- Piston rod of a 12 mm pneumatic cylinder with 30 mm stroke. It links the piston to the moving end plate.
- Datum: the piston's front face, which has an M4 thread 8 mm deep.
- At the other end the rod bears on a 0.8 mm washer whose near face is at 54.7 mm. An M4 sleeve nut follows directly behind the washer.
- With the rod fully in, a 6 mm bush surrounds it from 39.4 to 45.4 mm and a polyurethane rod seal from 46.9 to 49.9 mm.
- The gland with that seal is pushed over the free end at assembly. The seal's lip is 5.7 mm across when relaxed.
- The rod must be held against turning while the nut is tightened.
- Load: 90 N push at 8 bar. Air is dry and the rod is lightly greased.
- 500 a year.

Sealing surface and straightness matter more here than strength. I turn the rod from 303 stainless, thread both ends, mill the flats and finish the outside by centreless grinding to 5.98 mm, a running fit in the bush.

The body is 54.7 mm between shoulders. Each end has a 6.5 mm M4 stud with a 3 mm relief at its root, so the shoulder seats squarely. That relief is the weakest section: even 90 N of pull over its 7.1 mm² would be only 13 MPa.

The outer end tapers to 5.28 mm over 1 mm. This is smaller than the relaxed seal lip, so the seal rides up instead of being cut. Two flats, 4.95 mm apart, take a 5 mm spanner. They begin at 50.5 mm, which keeps them 0.6 mm outside the seal with the rod fully in.

At assembly the seal also passes over the flats. Square inner ends would meet its lip as sharp steps 0.5 mm high and could cut it. So each flat slopes up to the full diameter at 30° between 51.4 and 50.5 mm, and runs on outward to the shoulder at 54.7 mm, which leaves 3.3 mm for the spanner. After grinding, I round all edges of the flats by 0.1 mm and polish them; the model shows these edges sharp.

The part in build123d (millimetres):

```python
"""Main rod."""

from typing import NamedTuple
from build123d import *

WASHER_T = 0.8
COVER_L, HOUSING_BASE_L = 25, 55  # a housing is its stroke longer
YOKE_GAP = 3.5
REST = 2  # without air, the rubber pushes the table this far off its rear metal stop; there the seals' drag of 8 N holds it
GAP = 0.4  # between housing and moving parts
RAIL_L = 53
RAIL_HOLES = (10, 20, 34, 44)
CAGE_L = 41
SKIRT_L = 31.5
RETAINER_D = 2
RETAINER_IN = 2
ROD_D, ROD_PLAY = 6, 0.02
PISTON_X = 40
PISTON_L = 18
STUD_L, STUD_RELIEF_D, STUD_RELIEF_L, STUD_LEAD = 6.5, 3, 1.5, 0.5  # M4, both ends of the rod
ROD_LEAD, ROD_EDGE = (0.35, 1), (0.1, 0.1)  # deep, long: the seal's way onto the yoke's end, and the shoulder at the piston
ROD_FLATS, ROD_FLATS_L, ROD_FLATS_SLOPE = 4.95, 4.2, 0.9  # across, long, and the part of it that slopes: for a 5 mm spanner; they stay clear of the rod seal
FRONT_CUSHION_X = 32.5
CARRIER_CLAMP_X = 16
KEY_SLOT_X = CARRIER_CLAMP_X - REST
STOP_FACE = 5.5


class Slide(NamedTuple):
    """The slide that the rod drives. Of these values, only the stroke sets the rod's length."""

    stroke: float
    rail_bolts: tuple  # rail holes through which base screws go on into the mount
    floor_bolts: tuple  # base screws that sit in the housing's floor
    table_access: tuple
    table_threads: tuple
    table_recesses: tuple
    table_dowels: tuple

    @property
    def front(self):
        return COVER_L + HOUSING_BASE_L + self.stroke

    @property
    def yoke_x(self):
        return self.front + YOKE_GAP

    @property
    def rail_x(self):
        return self.front - RAIL_L

    @property
    def cage_x(self):
        """Centred on the rail at half stroke."""
        return self.rail_x + (RAIL_L - CAGE_L) / 2 - (self.stroke / 2 - REST) / 2

    @property
    def notch_x(self):
        return FRONT_CUSHION_X + self.stroke - REST - STOP_FACE

    @property
    def leg_room_end(self):
        return self.notch_x + STOP_FACE + GAP

    @property
    def key_slot_end(self):
        return KEY_SLOT_X + self.stroke

    @property
    def bolts(self):
        return [self.rail_x + x for x in self.rail_bolts]

    @property
    def rail_screws(self):
        return [self.rail_x + x for x in RAIL_HOLES if x not in self.rail_bolts]

    @property
    def screw_shifts(self):
        """For each of the rail's screws, the table's move that brings an access hole over it."""
        reach = RAIL_L - 2 * RETAINER_IN - RETAINER_D - SKIRT_L  # to each side of half stroke, until the cages meet their retainers
        middle = self.stroke / 2 - REST
        return [min((x - hole for hole in self.table_access if abs(x - hole - middle) < reach), key=abs) for x in self.rail_screws]

    @property
    def sleeves(self):
        """The two places on the base that carry centring sleeves."""
        return (self.bolts + self.rail_screws[::-1])[:2]

    @property
    def rod_l(self):
        return self.yoke_x - WASHER_T - PISTON_X - PISTON_L


ROW = [47 + 10 * k for k in range(7)]  # the main table's holes
TOOL_BOLTS = ROW[5:]
TOOL_DOWEL_AT = (sum(TOOL_BOLTS) / 2, 6)
MAIN = Slide(30, RAIL_HOLES[1:2], (ROW[0],), (ROW[0], ROW[3], ROW[4]), (ROW[1], ROW[2], *TOOL_BOLTS), (ROW[2],), (TOOL_DOWEL_AT,))


def turned(profile):
    """A solid of revolution about z through (radius, z) points."""
    with BuildPart() as part:
        with BuildSketch(Plane.XZ):
            with BuildLine():
                Polyline(*profile, close=True)
            make_face()
        revolve(axis=Axis.Z)
    return part.part


slide = MAIN

r, neck, lead = (ROD_D - ROD_PLAY) / 2, STUD_RELIEF_D / 2, STUD_LEAD
stud = [(neck, 0), (neck, -STUD_RELIEF_L), (2, -STUD_RELIEF_L), (2, lead - STUD_L), (2 - lead, -STUD_L), (0, -STUD_L)]
rear, front = ([(r, long), (r - deep, 0), *stud] for deep, long in (ROD_EDGE, ROD_LEAD))
with BuildPart() as rod:
    add(turned(rear[::-1] + [(radius, slide.rod_l - z) for radius, z in front]))
    # The flats run out through the shoulder. Their inner ends slope up at 30 degrees, to lift the seal's lip at assembly.
    # After grinding, their edges are rounded by 0.1 and polished; that is not drawn.
    flat, inner = ROD_FLATS / 2, slide.rod_l - ROD_FLATS_L
    outside, beyond = 2 * r - flat, slide.rod_l + STUD_L  # the cut goes on past the rod's surface and its shoulder
    with BuildSketch(Plane.YZ):
        Polygon((flat, inner + ROD_FLATS_SLOPE), (outside, inner - ROD_FLATS_SLOPE), (outside, beyond), (flat, beyond), align=None)
        mirror(about=Plane.YZ)
    extrude(amount=ROD_D / 2, both=True, mode=Mode.SUBTRACT)

result = rod.part
```
